- Holds a rear motor on a drone frame, well out to the side of the body's tail.
- Measured in mm from the frame's centre line, with y toward the tail, the motor stands at (170.5, 186).
- Two plates grip the root from above and below, out to 190 mm from the motor axis.
- Root screws, all M3: (23.5, 18), (31, 54.5), and (0, 23), which also holds the arm from the other side. The two arms butt at x = 0.
- The motor takes four M3 screws on a circle of 16 to 19 mm. A clip on its shaft needs room below.
- Thrust is 40 N upward. Allowed rise at the motor: 4 mm.
- A 14 mm wide landing pad needs a flat underside, 15 to 49 mm inboard of the motor.
- Mass counts: two per frame, 2,000 a year, usable on either side.

Bending decides this arm. The moment at the clamp is 40 x 0.19 = 7.6 N m, so the width tapers from about 25 mm there to 15 mm at the motor, following the moment. At 7 mm thick the stress peaks near 35 MPa.

For deflection, carbon epoxy of 50 GPa gives 2.6 mm by the root section, and nearly 3 mm with the taper. A 6 mm arm would exceed 4 mm. The listed material is phenolic laminate, a seventh as stiff, and in it the motor rises 18 mm or more. The limit is missed, and an arm that is to fly must be cut from carbon.

Routing from sheet leaves two flat faces, so one shape serves both sides. The pad has four slots for the motor screws, an 8 mm middle hole, and a windowed guard that points outward.

The model, in OpenSCAD:

```openscad
// Rear arm.

$fn = 96;

ARM_T = 7;
M3_CLEAR = 3.2;
REAR_POST = [23.5, 18];
REAR_NUT = [31, 54.5];
REAR_KEY = [0, 23];
MOTOR_X = 170.5;
REAR_MOTOR_Y = 186;
REAR_MOTOR = [MOTOR_X, REAR_MOTOR_Y, 47.5];  // x, y, angle
MOTOR_BORE = 8;
MOTOR_CIRCLES = [16, 19];  // motor standard, four M3 on a 16 to 19 mm circle
PAD_SHOULDER = [[-15.5, 7.5, 12], [-10, 11.5, 4], [-5, 13, 1], [-2, 10.5, 2.5], [2, 10.5, 2.5], [4.5, 13, 1]];
PAD_GUARD = [[12.5, 11.5, 2], [15, 5, 1.5], [32, 2, 0.5], [27, -7, 1.5]];
PAD_OUTLINE = concat(PAD_SHOULDER, PAD_GUARD, flipped(PAD_SHOULDER));
PAD_WINDOW = [[14, -0.5, 1.5], [24.5, -1, 1.5], [22, -4.5, 1.5], [11.5, -7, 1.5]];
ROOT_X = 0.05;  // half the play between two butted roots
REAR_ROOT = [[24, 5.5, 2], [19, 10, 3], [ROOT_X, 15, 1], [ROOT_X, 31, 1], [16, 35, 6], [23, 48, 8]];
REAR_TRAILING_EDGE = [[24, 63, 3], [41, 63.5, 2]];
REAR_LEADING_EDGE = [[44, 29, 100]];
ARC_STEP = 1;  // degrees per facet of a rounded corner

function xy(c) = [c[0], c[1]];
function unit(v) = v / norm(v);

// The arc of radius r that rounds corner p, entered along d and left along e.
function corner_arc(p, d, e, r) =
    let (
        turn = atan2(d[0] * e[1] - d[1] * e[0], d * e),
        side = sign(turn),
        centre = p - d * r * tan(abs(turn) / 2) + side * r * [-d[1], d[0]],
        start = atan2(d[1], d[0]) - 90 * side,
        steps = max(1, ceil(abs(turn) / ARC_STEP))
    )
    [for (i = [0 : steps]) let (a = start + turn * i / steps) centre + r * [cos(a), sin(a)]];

// The face inside corners [x, y, radius].
module rounded(corners) {
    n = len(corners);
    polygon([
        for (i = [0 : n - 1])
            let (
                before = xy(corners[(i + n - 1) % n]),
                p = xy(corners[i]),
                after = xy(corners[(i + 1) % n])
            )
            each corner_arc(p, unit(p - before), unit(after - p), corners[i][2])
    ]);
}

// The mirror image of corners in the x axis, running the same way round.
function flipped(corners) =
    [for (i = [len(corners) - 1 : -1 : 0]) [corners[i][0], -corners[i][1], corners[i][2]]];

// Corners on the frame, measured from a motor along its pad.
function seen_from(motor, corners) = [
    for (c = corners)
        let (x = c[0] - motor[0], y = c[1] - motor[1], a = motor[2])
        [x * cos(a) + y * sin(a), y * cos(a) - x * sin(a), c[2]]
];

// An arm of the right side, about its motor, with the fibres along x. Turned over, it serves on the left.
module arm(motor, root, pad, window, screws) {
    linear_extrude(ARM_T)
        difference() {
            rounded(concat(seen_from(motor, root), pad));
            rounded(window);
            for (a = [45 : 90 : 315])
                rotate(a)
                    hull()
                        for (d = MOTOR_CIRCLES)
                            translate([d / 2, 0])
                                circle(d = M3_CLEAR);
            circle(d = MOTOR_BORE);
            rotate(-motor[2])
                translate([-motor[0], -motor[1]])
                    for (p = screws)
                        translate(p)
                            circle(d = M3_CLEAR);
        }
}

root = concat(REAR_LEADING_EDGE, REAR_ROOT, REAR_TRAILING_EDGE);

arm(REAR_MOTOR, root, flipped(PAD_OUTLINE), flipped(PAD_WINDOW), [REAR_KEY, REAR_POST, REAR_NUT]);
```
